A gripper swivels under a manipulator's arm and must stop softly at each end of nearly a full turn. This part stands on the gripper, meets a fixed stop, and passes the blow to two rubber-like buffers. Origin: the swivel's axis at the brake disc's mid-height, with y outward.

- The fixed stop is 10 mm wide, lies between radii 48 and 68, and reaches down to z = -35. Its foot reaches to z = -11.
- The gripper's lid has its top at z = -75 and is 12 mm thick. It has two slots, 12 × 25 mm, centred at y = 88 and 148.
- One buffer stands on each side at y = 108, z = -45. Each is 50 mm across and 25 mm long, and an M12 bolt passes through both.
- A blow carries 15 J.
- At least 335° of swing must remain.
- Make 40 a year.

A 50 mm buffer standing in the stop's path would cost about 31° at each end. A thin fin there costs only 10°, and leaves 340°; the buffers sit further out, where there is room.

The fin is laser-cut from 10 mm S355 and zinc-plated. Its front edge is at y = 58, so it overlaps the fixed stop by 10 mm, over 22 mm of height. Its top at z = -13 passes 2 mm under the stop's foot.

It must be free to give. Two tabs, 24 mm wide and 12 mm deep, stand in the lid's slots with 1 mm of play on each face, so the fin rocks instead of bending. The bolt passes through a 16 mm hole, which leaves 2 mm all round, so the buffers take the blow and not the bolt.

The part in FreeCAD (millimetres):

```python
"""Stop fin. Its tabs rock in the lid, and it stands between two buffer sleeves: a thin stop with a long stroke."""

import FreeCAD as App
import Part
from FreeCAD import Vector

NECK_FOOT = -75
LID_T = 12
X = Vector(1, 0, 0)

FIN_T, FIN_FRONT, FIN_TOP, FIN_TABS, FIN_TAB, FIN_BOLT = 10, 58, -13, (88, 148), 24, (108, -45)
BUFFER_SCREW_D = 12

(y, z), back = FIN_BOLT, FIN_TABS[1] + FIN_TAB / 2 + 4

points = [(FIN_FRONT, NECK_FOOT), (back, NECK_FOOT), (back, z), (y + 25, FIN_TOP), (FIN_FRONT, FIN_TOP)]
outline = [Vector(-FIN_T / 2, *p) for p in points]
plate = Part.Face(Part.makePolygon(outline + outline[:1])).extrude(X * FIN_T)
corners = [Vector(0, back, z), Vector(0, y + 25, FIN_TOP)]
plate = plate.makeFillet(10, [e for e in plate.Edges if any(e.CenterOfMass.distanceToPoint(c) < 1e-3 for c in corners)])

tabs = []
for tab in FIN_TABS:
    box = Part.makeBox(FIN_T, FIN_TAB, 2 * LID_T, Vector(-FIN_T / 2, tab - FIN_TAB / 2, NECK_FOOT - LID_T))
    # the edges through the thickness are centred on x = 0
    tabs.append(box.makeFillet(2, [e for e in box.Edges if abs(e.CenterOfMass.x) < 1e-3]))

hole = Part.makeCylinder((BUFFER_SCREW_D + 4) / 2, FIN_T + 2, Vector(-FIN_T / 2 - 1, y, z), X)

result = plate.multiFuse(tabs).cut(hole).removeSplitter()
Part.show(result)
```
